This is the standing ring of a sealed ball bearing that tilts in its housing. Measure from the shaft axis and the plane of the balls.

Inside run nine 12.7 mm balls on a 65 mm circle, with 0.03 mm of play on diameter. Outside is a hollow spherical seat of 84.99 mm, 22 wide, which must grip lightly and allow 2° of tilt. The ring enters the housing edgewise through slots 27 wide on a circle of 88. Grease arrives from a channel in the seat, 4 wide, centred 6 in front.

On each side a rubber seal, 76.2 across its rim and 1.6 thick, sits with its inner face 8 from the ball plane. The rim is widest between 0.7 and 1.3 from that face. A turning disc of 74 mm lies outside it, its face at 12. A 3 × 4 mm spring pin, 6.3 behind the balls, must stand out to radius 43.2, into the right entry slot. Seen from the front, that slot's middle lies 15° below level and the grease port 20° above, also on the right.

The ring carries 5 kN running, 15 kN in shocks and 0.8 kN of thrust. We make 50,000 a year.

Rolling contact calls for 100Cr6, turned from tube, drilled while soft, hardened through and ground, with the raceway honed. The outside is an 85 mm sphere, 0.01 over the seat, and 24 wide, which leaves 1.5 each side in the entry slots.

The raceway's radius is 6.55, just over the ball's 6.35, and its shoulders stand at radius 36.6 to take thrust either way. About 3.6 mm of steel remains behind it.

Each seal passes a mouth of 75 mm with 0.6 of squeeze per side and sits 0.2 tight in a groove of 75.8, 1.5 wide. The mouth also clears the turning disc by 0.5.

A 2 mm groove round the sphere at 6.3 collects grease at any angle. Its 1.5 mm hole comes out between the raceway's edge at 4.9 and the seal's seat at 8. The pin's blind hole stops at radius 39.2, so a 4 mm pin reaches 43.2.

The model, in CadQuery:

```python
"""Outer ring. A spherical outside; in the bore the raceway, and at each side a seal groove behind the mouth."""

from math import cos, radians, sin
import cadquery as cq

sphere_d = 85
entry_angle = -15
port_angle = 20
outer_w, mouth_r, mouth_chamfer = 24, 37.5, 0.3
ball_d = 12.7
pitch_r = 32.5
race_r, radial_play, shoulder_r = 6.55, 0.03, 36.6  # raceways
seal_z, seal_groove_w, seal_groove_r, seal_groove_edge = 8, 1.5, 37.9, 0.2
oil_z, oil_d, oil_groove_w, oil_groove_r = 6.3, 1.5, 2, 41.4  # grease groove and hole
pin_z, pin_floor, pin_angle = -6.3, 39.2, entry_angle + 4  # the stop pin lies in the right loading slot
pin_d = 3
sphere_r = sphere_d / 2
outer_face = outer_w / 2
outer_race = pitch_r + ball_d / 2 + radial_play / 4 - race_r


def radial(angle, r, z):
    """A plane that looks away from the shaft; z runs forward from the plane of the balls."""
    x, y = cos(radians(angle)), sin(radians(angle))
    return cq.Plane(origin=(r * x, r * y, z), xDir=(0, 0, 1), normal=(x, y, 0))


# one side of the section, from the shoulder out to the face
seal_end = seal_z + seal_groove_w
side = [
    (shoulder_r, seal_z),
    (seal_groove_r, seal_z),
    (seal_groove_r, seal_end),
    (mouth_r + seal_groove_edge, seal_end),
    (mouth_r, seal_end + seal_groove_edge),
    (mouth_r, outer_face - mouth_chamfer),
    (mouth_r + mouth_chamfer, outer_face),
    (shoulder_r + sphere_r, outer_face),
]

ring = (
    cq.Workplane("XZ")
    .polyline(side + [(r, -z) for r, z in reversed(side)])
    .close()
    .revolve(360, (0, 0), (0, 1))
    .intersect(cq.Workplane("XY").sphere(sphere_r))
)

raceway = cq.Workplane("XZ").moveTo(outer_race, 0).circle(race_r).revolve(360, (0, 0), (0, 1))
oil_groove = (
    cq.Workplane("XY", origin=(0, 0, oil_z - oil_groove_w / 2))
    .circle(sphere_r)
    .circle(oil_groove_r)
    .extrude(oil_groove_w)
)
oil_hole = cq.Workplane(radial(port_angle, sphere_r, oil_z)).circle(oil_d / 2).extrude(pitch_r - sphere_r)
pin_hole = cq.Workplane(radial(pin_angle, sphere_r, pin_z)).circle(pin_d / 2).extrude(pin_floor - sphere_r)

result = ring.cut(raceway).cut(oil_groove).cut(oil_hole).cut(pin_hole)
```
